- Job: gathers the air from a robot vacuum's impeller, carries the motor and leads the air to the rear wall.
- Datum: impeller axis; depth rearward from the front of a 1.6 mm cover; x toward the outlet.
- Impeller: 42 mm across, 2.4 to 11.6 deep, hub to 14; 21,000 rpm, 1,200 Pa.
- Motor: 28 x 16 mm, 15 W, face at 17 deep; 6 mm spigot, two M3 threads 17 apart. It needs cooling.
- Exhaust slots: x 30 to 69, 7 below to 26 above the axis. The wall's inside is 56 deep at x 30 and 42 at x 70.
- A 6 mm foam muffler sits 28 deep in the air's path.
- Three grommets (6 mm groove, 1.5 panel), 8 below the axis, at x/depth -34/8, 18/31 and 77/17.
- Free height: 30.5 above the axis, 27 below.
- 100,000 a year.

The free height fixes the spiral: it opens from about 2 mm beside the impeller to 7.4 at the top, and gains its area in depth, 22 mm. With 1.6 mm walls it stands 30 above the axis.

The motor is mounted on a bridge inside the spiral, two legs and a 2 mm floor, 13 wide at the root. Air passes on both sides and cools the can, which also fills the round hole in the back.

A closed duct, 41 by 38 mm inside, runs from the spiral to 0.7 mm short of the rear wall. It holds the muffler and keeps most of the exhaust out of the robot.

ABS, injection moulded, makes spiral, bridge and duct one piece, with no joint between them to leak. The bridge's sides lean by 3 degrees, because the mould's halves shut there. Three shelves have slots open to the rear, so the grommets slide in. Five bosses take the cover's screws.

The model, in build123d:

```python
"""Fan scroll."""

import math
from functools import cache
from build123d import *

WALL = 3  # outer shells
RIB = 1.6
DRAFT = 0.6  # ribs, bosses and inner walls
SHELL_DRAFT = 1.0  # faces that are seen
SHUT_OFF = 3  # edges along which the halves of a mould shut on each other
SMALL_CORNER = 0.8
SMALL_PILOT = 1.75
SMALL_BOSS = 4.6
SHORT = 9.5
HEIGHT = 76
RIM_Z = 23.5
CASE_FLOOR = 2
MOTOR_BOSS = 6
MOTOR_PITCH = 17
FAN_MOTOR = (28, 16)
SHELL_R = 156
SHELL_ROUND = 7
FAN_Y = 94
FAN_Z = 40
IMPELLER_D = 42
TONGUE_GAP, TONGUE_Y, VOLUTE_STEP, SCROLL_BACK = 2, 5, 1.8, 25.6  # the volute opens by a step in each quarter turn, to 7.4 x 22
MOTOR_FACE, BRIDGE_W = 17, 13  # the motor stands on a bridge inside the volute, where the air cools its can
OUTLET_X, OUTLET_LOW, OUTLET_ROUND, OUTLET_GAP = (29, 70), -10, 2.2, 0.7  # a closed duct that ends at the shell's slots
SCROLL_SCREWS = [(-20.5, 22.5), (-21, -19.5), (18, -20), (73, 22), (50, -13)]
FAN_EARS, EAR_V, EAR_T, EAR_W = [(-34, 8), (18, 31), (77, 17)], -8, 1.5, 10  # across, depth; height from the axis
GROMMET_GROOVE = 6


def tan(degrees):
    return math.tan(math.radians(degrees))


def polar(radius, degrees, about=(0, 0)):
    return about[0] + radius * math.cos(math.radians(degrees)), about[1] + radius * math.sin(math.radians(degrees))


def outline(*corners):
    """A flat outline through corners (x, y), or (x, y, radius) where they are rounded."""
    with BuildSketch() as sketch:
        Polygon(*[c[:2] for c in corners], align=None)
        for x, y, radius in (c for c in corners if len(c) > 2 and c[2]):
            fillet(sketch.vertices().sort_by_distance((x, y, 0))[0], radius)
    return sketch.face()


def oblong(x0, x1, y0, y1, radius=0):
    return outline((x0, y0, radius), (x1, y0, radius), (x1, y1, radius), (x0, y1, radius))


def grown(face, by):
    with BuildSketch() as sketch:
        add(face)
        offset(amount=by, kind=Kind.INTERSECTION)
    return sketch.face()


def slab(face, z0, z1):
    return Solid.extrude(face, (0, 0, z1 - z0)).moved(Pos(0, 0, z0))


def drafted(face, z0, z1, draft=DRAFT):
    """The outline at z0, extruded with draft so that it narrows toward z1."""
    solid = slab(face, z0, z1)
    return solid.draft(solid.faces().filter_by(Plane.XY, reverse=True), Plane((0, 0, z0), z_dir=(0, 0, z1 - z0)), draft)


def along_y(face, y0, y1):
    """An outline drawn in x and z, extruded from y0 to y1."""
    return slab(face, -y0, -y1).moved(Plane.XZ.location)


def disc(d, x=0, y=0):
    return Face(Wire.make_circle(d / 2, Plane((x, y, 0))))


def rod(x, y, z0, z1, d):
    return slab(disc(d, x, y), z0, z1)


def boss(x, y, z0, z1, d, draft=DRAFT):
    """A round boss, or the pin that cores a well: d at its free end z1, wider toward z0."""
    return Solid.make_cone(d / 2 + abs(z1 - z0) * tan(draft), d / 2, abs(z1 - z0), Plane((x, y, z0), z_dir=(0, 0, z1 - z0)))


def pilot(x, y, mouth, end, d):
    """A cored hole for a thread-forming screw: d halfway down, with draft."""
    return boss(x, y, mouth, end, d - abs(end - mouth) * tan(DRAFT))


def lead_in(x, y, z, way, d, size=0.3):
    """The chamfer at the mouth z of a bore that runs up (way 1) or down (-1)."""
    return Solid.make_cone(d / 2 + size + 0.1, d / 2 - 0.1, size + 0.2, Plane((x, y, z - 0.1 * way), z_dir=(0, 0, way)))


def rounded(solid, radius, mouth):
    """A housing, or the room inside one, with all its edges rounded but those of its open end at the height mouth."""
    def creased(edge):
        normals = [face.normal_at(edge @ 0.5) for face in solid.faces() if edge in face.edges()]
        return normals[0].get_angle(normals[-1]) > 30

    return solid.fillet(radius, [edge for edge in solid.edges() if abs(edge.center().Z - mouth) > 0.01 and creased(edge)])


def roots(builder):
    """The edges along which the features that were added last stand on the part."""
    return builder.edges(Select.NEW).filter_by(lambda edge: abs(edge.tangent_at(0.5).Z) < 0.95)


def turned(face, half_arc=180):
    """An outline drawn in radius and z, turned about z so far to each side of the front."""
    return Solid.revolve(face.moved(Rot(0, 0, -90 - half_arc) * Plane.XZ.location), 2 * half_arc, Axis.Z)


MOTOR_SCREWS = [(0, -MOTOR_PITCH / 2), (0, MOTOR_PITCH / 2)]


def shell_drum(r, round_top, wall=0):
    top = HEIGHT - wall
    return turned(outline((0, RIM_Z), (r - wall, RIM_Z), (r - wall - (top - RIM_Z) * tan(SHELL_DRAFT), top, round_top - wall), (0, top)))


VOLUTE_TOP = IMPELLER_D / 2 + TONGUE_GAP + 3 * VOLUTE_STEP


@cache
def volute():
    """Three arcs about the corners of a small square, from the tongue round to the outlet, and the outlet's box."""
    a, (near, far) = VOLUTE_STEP / 2, OUTLET_X
    r = IMPELLER_D / 2 + TONGUE_GAP + a
    tongue = math.degrees(math.asin((TONGUE_Y + a) / r))
    arcs = [((-a, -a), r, tongue, -90), ((-a, a), r + VOLUTE_STEP, -90, -180), ((a, a), r + 2 * VOLUTE_STEP, 180, 90)]
    tip = polar(r, tongue, (-a, -a))
    with BuildSketch() as sketch:
        with BuildLine():
            for centre, radius, start, end in arcs:
                ThreePointArc(*[polar(radius, angle, centre) for angle in (start, (start + end) / 2, end)])
            Polyline((a, VOLUTE_TOP), (far, VOLUTE_TOP), (far, OUTLET_LOW), (near, OUTLET_LOW), (near, TONGUE_Y), tip)
        make_face()
        for corner in ((far, VOLUTE_TOP), (far, OUTLET_LOW), (near, OUTLET_LOW), (near, TONGUE_Y), tip):
            fillet(sketch.vertices().sort_by_distance((*corner, 0))[0], OUTLET_ROUND)
    return sketch.face()


def scroll_outline(by=0):
    return grown(volute(), by) if by else volute()


def outlet_duct(wall=0):
    """From the cover's face rearward, longer than it is kept."""
    return drafted(oblong(OUTLET_X[0] - wall, OUTLET_X[1] + wall, OUTLET_LOW - wall, VOLUTE_TOP + wall, OUTLET_ROUND + wall), RIB, SHELL_R - FAN_Y)


def motor_bridge(wall=CASE_FLOOR):
    """A strip of a cup that is sunk into the scroll's back: two legs, and a floor for the motor's face."""
    cup = drafted(disc(FAN_MOTOR[0] + 0.4 + 2 * wall), SCROLL_BACK, MOTOR_FACE - wall)
    return cup & drafted(oblong(-BRIDGE_W / 2, BRIDGE_W / 2, -VOLUTE_TOP, VOLUTE_TOP), SCROLL_BACK, 0, SHUT_OFF)


def fan_ear(x, deep):
    """A shelf with an open slot for a grommet, on the scroll's back or side."""
    x0, x1 = x - EAR_W / 2, x + EAR_W / 2
    x0, x1, root = (x0, x1, SCROLL_BACK - 1) if deep > SCROLL_BACK else (min(x0, OUTLET_X[1]), max(x1, -IMPELLER_D / 2), RIB)
    shelf = drafted(oblong(x0, x1, EAR_V - EAR_T / 2 - (deep - root) * tan(DRAFT), EAR_V + EAR_T / 2 + (deep - root) * tan(DRAFT)), root, deep + 4.5)
    r = GROMMET_GROOVE / 2
    return shelf.cut(along_y(outline((x - r, deep - r, r - 0.05), (x + r, deep - r, r - 0.05), (x + r + 0.1, deep + 6), (x - r - 0.1, deep + 6)), EAR_V - 2, EAR_V + 2))


def inside_shell(gap):
    return shell_drum(SHELL_R, SHELL_ROUND, WALL + gap).moved(FAN.inverse())


def facing_rear(x, y, z):
    return Plane((x, y, z), x_dir=(-1, 0, 0), z_dir=(0, 1, 0)).location


FAN = facing_rear(0, FAN_Y, FAN_Z)

floor = SCROLL_BACK - CASE_FLOOR
with BuildPart() as room:
    add(rounded(drafted(scroll_outline(), RIB, floor), SMALL_CORNER, RIB))
    add(motor_bridge(), mode=Mode.SUBTRACT)
    fillet(roots(room).filter_by(GeomType.CIRCLE), SMALL_CORNER)
    add(outlet_duct())
with BuildPart() as scroll:
    add([drafted(scroll_outline(RIB), RIB, SCROLL_BACK), outlet_duct(RIB) & inside_shell(OUTLET_GAP)])
    fillet(scroll.edges().filter_by(Axis.Y).filter_by_position(Axis.Z, floor, SCROLL_BACK + 1).sort_by(SortBy.LENGTH)[-1], SMALL_CORNER)
    add([fan_ear(x, deep) for x, deep in FAN_EARS])
    fillet(scroll.edges(Select.NEW).filter_by(lambda edge: edge.bounding_box().size.Z > EAR_W / 2), SMALL_CORNER)
    add([boss(x, y, RIB, SHORT + 2.5, SMALL_BOSS) for x, y in SCROLL_SCREWS])
    add(room.part, mode=Mode.SUBTRACT)
    add(boss(0, 0, SCROLL_BACK, MOTOR_FACE, FAN_MOTOR[0] + 0.2, SHELL_DRAFT), mode=Mode.SUBTRACT)
    add([*[pilot(x, y, RIB, SHORT + 1, SMALL_PILOT) for x, y in SCROLL_SCREWS], rod(0, 0, RIB, MOTOR_FACE, MOTOR_BOSS + 0.1), *[rod(x, y, RIB, MOTOR_FACE, 3.2) for x, y in MOTOR_SCREWS]], mode=Mode.SUBTRACT)
    add([lead_in(0, 0, MOTOR_FACE, -1, MOTOR_BOSS + 0.1), lead_in(0, 0, SCROLL_BACK, -1, FAN_MOTOR[0] + 0.5)], mode=Mode.SUBTRACT)

result = scroll.part
```
